A floor robot's brush roller is carried at one end only. Its axle joins a gear, two ball bearings and a drive key. Datum: z = 0 at the drive's mounting face, positive toward the gear.

- Two 685 bearings, bore 5 mm, sit at z −11 to −6 and −3 to 2.
- A plastic gear 4.4 mm wide sits at z 2.6 to 7.
- A plastic key sits at z −18.3 to −11. The roller slides onto it, its middle at z −42. The bores of gear and key follow the axle.
- Peak torque is 0.27 N m, with 14 N sideways at the roller's middle.
- Everything is joined with a small press. The key goes on last, over the end that has passed both bearings.
- 400,000 a year, in dust and hair.

Three diameters rising in one direction let everything be pressed on in order, and they are what a heading machine makes without cutting. At 400,000 a year that decides for cold-headed steel, zinc plated.

The head is 6.5 mm across and takes the gear. Its shoulder stops against the first bearing's inner ring. The middle is 5 mm for the bearings. The tip is stepped down to 4.5 mm, so that its knurl passes both bores untouched before the key goes on. Head and tip are knurled, because torque has to pass into plastic at both.

The weakest section is the tip beside the outer bearing. There 14 N on a lever of 31 mm bends it with about 440 N mm. On a 4.5 mm round that is 49 MPa, with 15 MPa of torsion, which is low for headed steel. The whole axle is 25.3 mm long.

The model, in CadQuery:

```python
"""Roller axle."""

import cadquery as cq

ROLLER_AXLE = (-18.3, -11, 2.05, 7)
AXLE_TIP = 4.5  # with its knurl it passes through the bearings' bores of 5


def axle_profile(tip, step, shoulder, head):
    r = AXLE_TIP / 2
    return [(0, tip), (r - 0.3, tip), (r, tip + 0.5), (r, step - 0.4), (2.5, step), (2.5, shoulder), (3.25, shoulder), (3.25, head - 0.3), (2.95, head), (0, head)]


result = (
    cq.Workplane("XZ")
    .polyline(axle_profile(*ROLLER_AXLE))
    .close()
    .revolve(360, (0, 0, 0), (0, 1, 0))
)
```
